A tape drive rides on a sled that is pulled from a library's rear. This part closes the sled's back, locks it and takes the pull. Positions are (x, z) from the middle of the drive's lower front edge; its front face is at y 236.

- Library frame: M3 threads at (-123, 52.7) and (83.3, 70.4), undone by hand.
- Rails and duct end in flanges against the front face: 3 mm rivets at x ±64, z 10, 24, 48, 70. Rails' inner faces: x ±73.4.
- Brace: M3 at (-104.3, 49.3), (-104.3, 71.5).
- Handle: M4 at (-52, 12), (-52, 76); 100 N pull.
- Fan, 40 mm: centre (38, 25), M3 holes 32 apart; lead passes at (38, 54).
- Fibre access: x -36 to 9, z 4 to 45; its shroud has 3 mm rivets at x -41 and 14, z 15 and 33.
- The cable space behind the drive, from y 198, needs a floor.
- Library roof: z 87.5.
- 30,000 a year.

All the neighbours meet in one plane, so this is a flat stamping with two folds, in 1 mm galvanised DX51D.

The floor folds forward from the lower edge to y 199 and is 142 mm wide, so it fits between the rails. The top edge folds back to y 242.5; that rim stiffens the long edge and stays 1.2 mm under the library's roof.

On the left the plate reaches x -132.2, past the lock and the brace. On the right the lock sits high, so only an ear above z 63.5 reaches out to x 90.

The handle's screws lie 12 mm from the left row of rivets, so the pull goes into the rail and the duct over a short stretch of sheet.

Captive thumbscrews press into 6.4 mm holes and clinch nuts for the fan into 4.2 mm holes. The fan blows through a 35 mm opening. The clinch nuts' centres are 22.6 mm from the fan's, and an M3 clinch nut needs 4.8 mm to an edge, or the sheet bulges and the nut holds poorly. An opening as wide as the fan's 38 mm bore would leave only 3.6 mm; this one leaves 5.1 mm. It covers 1.5 mm of the bore all round, which costs a little air. The fibre window has 3 mm corners, and hands reach in past its edges. These and the plate's other exposed edges are broken by 0.2 mm after stamping; the floor's lie between the rails and the drive and stay as stamped.

The model, in FreeCAD:

```python
"""Rear plate."""

import FreeCAD as App
import Part
from FreeCAD import Vector

DEPTH = 198
SHEET_T = 1
EDGE_BREAK = 0.2  # on the cut edges that a hand meets
RAIL = 73.4
PLATE_Y = 236
PLATE_TOP = 86.3
BRACE_X = -104.3
BRACE_SCREWS = (49.3, 71.5)
THUMBSCREWS = ((-123, 52.7), (83.3, 70.4))
RIVET_X = 64
RAIL_RIVETS = (10, 24)
DUCT_RIVETS = (48, 70)
PORT_ROOM, SHROUD_RIVETS = (-36, 9, 45), [(x, z) for x in (-41, 14) for z in (15, 33)]  # left, right and top
HANDLE = (-52, 44)
HANDLE_SPAN = 64
FAN = (38, 25)
FAN_HOLES = 32
FAN_GROMMET = (38, 54, 12)

FAN_SCREWS = [(FAN[0] + i * FAN_HOLES / 2, FAN[1] + k * FAN_HOLES / 2) for i in (-1, 1) for k in (-1, 1)]
HANDLE_SCREWS = [(HANDLE[0], HANDLE[1] + i * HANDLE_SPAN / 2) for i in (-1, 1)]

t, left, right = SHEET_T, -132.2, 90
front, back = PLATE_Y, PLATE_Y + t
corners = [
    (left, 2 * t),
    (RAIL + t, 2 * t),
    (RAIL + t, 63.5),
    (right, 63.5),
    (right, PLATE_TOP - 2 * t),
    (left, PLATE_TOP - 2 * t),
]
rivets = [(s * RIVET_X, z) for s in (-1, 1) for z in RAIL_RIVETS + DUCT_RIVETS] + SHROUD_RIVETS
holes = [
    (6.4, THUMBSCREWS),
    (3.4, [(BRACE_X, z) for z in BRACE_SCREWS]),
    (35, [FAN]),  # leaves the clinch nuts 5.1 mm to its edge
    (FAN_GROMMET[2], [FAN_GROMMET[:2]]),
    (3.1, rivets),
    (4.2, FAN_SCREWS),
    (4.5, HANDLE_SCREWS),
]


def near(a, b):
    return abs(a - b) < 1e-4


def across(shape):
    """Edges that run through the thickness of the plate."""
    return [e for e in shape.Edges if near(e.CenterOfMass.y, front + t / 2)]


def folded(x, length, profile):
    """Folded strip along X from its sharp (y, z) profile, with the outer corner second and the inner one fifth."""
    points = [Vector(x, y, z) for y, z in profile]
    strip = Part.Face(Part.makePolygon(points + points[:1])).extrude(Vector(length, 0, 0))
    for radius, (y, z) in ((2 * t, profile[1]), (t, profile[4])):
        bend = [e for e in strip.Edges if near(e.CenterOfMass.y, y) and near(e.CenterOfMass.z, z)]
        strip = strip.makeFillet(radius, bend)
    return strip


points = [Vector(x, front, z) for x, z in corners]
plate = Part.Face(Part.makePolygon(points + points[:1])).extrude(Vector(0, t, 0))
plate = plate.makeFillet(1, [e for e in across(plate) if near(e.CenterOfMass.x, RAIL + t)])
plate = plate.makeFillet(
    2,
    [
        e
        for e in across(plate)
        if (near(e.CenterOfMass.x, left) or near(e.CenterOfMass.x, right))
        and not near(e.CenterOfMass.z, PLATE_TOP - 2 * t)
    ],
)

# for the fibres and a hand at their latches
port_room = Part.makeBox(PORT_ROOM[1] - PORT_ROOM[0], t, PORT_ROOM[2] - 4, Vector(PORT_ROOM[0], front, 4))
port_room = port_room.makeFillet(3, across(port_room))
plate = plate.cut(port_room)
rim = [
    e
    for e in plate.Edges
    if (near(e.CenterOfMass.y, front) or near(e.CenterOfMass.y, back))
    and not near(e.CenterOfMass.z, PLATE_TOP - 2 * t)
]
plate = plate.makeChamfer(EDGE_BREAK, rim)  # the top edge runs on into its fold
for d, points in holes:
    plate = plate.cut([Part.makeCylinder(d / 2, t, Vector(x, front, z), Vector(0, 1, 0)) for x, z in points])

lip = front + t / 2 + 6
top_flange = folded(
    left,
    right - left,
    [
        (front, PLATE_TOP - 3),
        (front, PLATE_TOP),
        (lip, PLATE_TOP),
        (lip, PLATE_TOP - t),
        (back, PLATE_TOP - t),
        (back, PLATE_TOP - 3),
    ],
)
rim = [
    e
    for e in top_flange.Edges
    if (near(e.CenterOfMass.x, left) or near(e.CenterOfMass.x, right) or near(e.CenterOfMass.y, lip))
    and not near(e.CenterOfMass.z, PLATE_TOP - 3)
]
top_flange = top_flange.makeChamfer(EDGE_BREAK, rim)

# floor of the cable room
floor = folded(
    -71,
    142,
    [
        (back, 3),
        (back, 0),
        (DEPTH + 1, 0),
        (DEPTH + 1, t),
        (front, t),
        (front, 3),
    ],
)

result = plate.fuse(top_flange).fuse(floor).removeSplitter()
Part.show(result)
```
